Each end of an indexer's camshaft runs in a taper roller bearing inside a sleeve. This part holds the bearing's outer ring from outside, sets the preload, centres the cam endways and keeps the oil in.

Datum is the outer ring's outward face, positive outward. That ring spans Ø44 to Ø55, with its outer corner rounded to 1 mm; the turning inner ring ends level with it. The sleeve's bore is Ø55 up to 7 mm, then M60 × 1.5 from 10 mm to its end at 23 mm. A radial M5 lock screw in the sleeve points inward at 18 mm. The shaft is ground to Ø30 up to 26 mm and takes a 30 × 42 × 7 seal.

The cam pushes endways with up to 1.95 kN, either way, at 45 rpm. A fitter must be able to adjust the preload by hundredths of a millimetre. Two per unit, so 1,200 a year.

Preload in hundredths calls for a screwed ring. On the M60 × 1.5 thread, a turn of 2.4° moves it 0.01 mm. It is round throughout, so I turn it from C45 bar.

The nose is a slip fit in the Ø55 bore and presses on the bearing's outer ring only. A recess, Ø47 and 3 mm deep, keeps it off the turning inner ring. The remaining face touches the outer ring from Ø47 to Ø53, where that ring's corner radius begins, and carries the thrust easily: 1,950 N / 471 mm² = 4.1 MPa.

Oil has two ways out. An O-ring in the nose shuts the thread; at about Ø56 it passes through the sleeve's thread without touching the crests. The shaft seal sits in a Ø42 bore at the outer end, and behind it the Ø32 bore clears the shaft by 1 mm.

The ring is 23 mm long, so it ends flush with the sleeve. Four Ø3.2 holes on Ø50 take a pin spanner, midway in the land between seal and thread.

The model, in CadQuery:

```python
"""Bearing retainer."""

import cadquery as cq

SLIP = 0.03  # under size: pilot or sliding seat
O_DEPTH = 1.5
O_WIDTH = 2.8
CAM_BEARING = (30, 55, 17)  # ISO 355 32006
INPUT_SEAL = (30, 42, 7)  # DIN 3760
CAM_BOX = 170
CONE_X = 55
SLEEVE_FLANGE = 10
RETAINER_THREAD = 60
RETAINER_NOSE = 10
RETAINER_RECESS = (47, 3)
RETAINER_RING_AT = 3.6
SPANNER_CIRCLE = 50
SPANNER_HOLE = (3.2, 4)
CUP_X, SLEEVE_OUT = CONE_X + CAM_BEARING[2], CAM_BOX / 2 + SLEEVE_FLANGE


def groove(d, floor, start, width):
    """Corners of a groove, for a half section that runs toward higher stations."""
    return [(d, start), (floor, start), (floor, start + width), (d, start + width)]


def ring_groove(bore, middle, play=SLIP):
    """O-ring groove in a pilot that slips into this bore."""
    return groove(bore - play, bore - 2 * O_DEPTH, middle - O_WIDTH / 2, O_WIDTH)


length, bore, (recess, recess_floor) = SLEEVE_OUT - CUP_X, CAM_BEARING[0] + 2, RETAINER_RECESS
pilot = CAM_BEARING[1] - SLIP
seal_floor = length - INPUT_SEAL[2] - 0.5

# Outline of the turned piece: (diameter, station)
corners = [
    (recess, 0),
    (pilot - 2 * 0.5, 0), (pilot, 0.5),
    *ring_groove(CAM_BEARING[1], RETAINER_RING_AT),
    (pilot, RETAINER_NOSE),
    (RETAINER_THREAD - 2 * 1, RETAINER_NOSE), (RETAINER_THREAD, RETAINER_NOSE + 1),
    (RETAINER_THREAD, length - 1), (RETAINER_THREAD - 2 * 1, length),
    (INPUT_SEAL[1] + 2 * 0.5, length), (INPUT_SEAL[1], length - 0.5),
    (INPUT_SEAL[1], seal_floor),
    (bore, seal_floor),
    (bore, recess_floor),
    RETAINER_RECESS,
]

retainer = (
    cq.Workplane("XZ")
    .polyline([(d / 2, z) for d, z in corners])
    .close()
    .revolve(360, (0, 0), (0, 1))
    .faces(">Z")
    .workplane(origin=(0, 0, 0))
    .polarArray(SPANNER_CIRCLE / 2, 45, 360, 4)
    .hole(*SPANNER_HOLE)
)

result = retainer
```
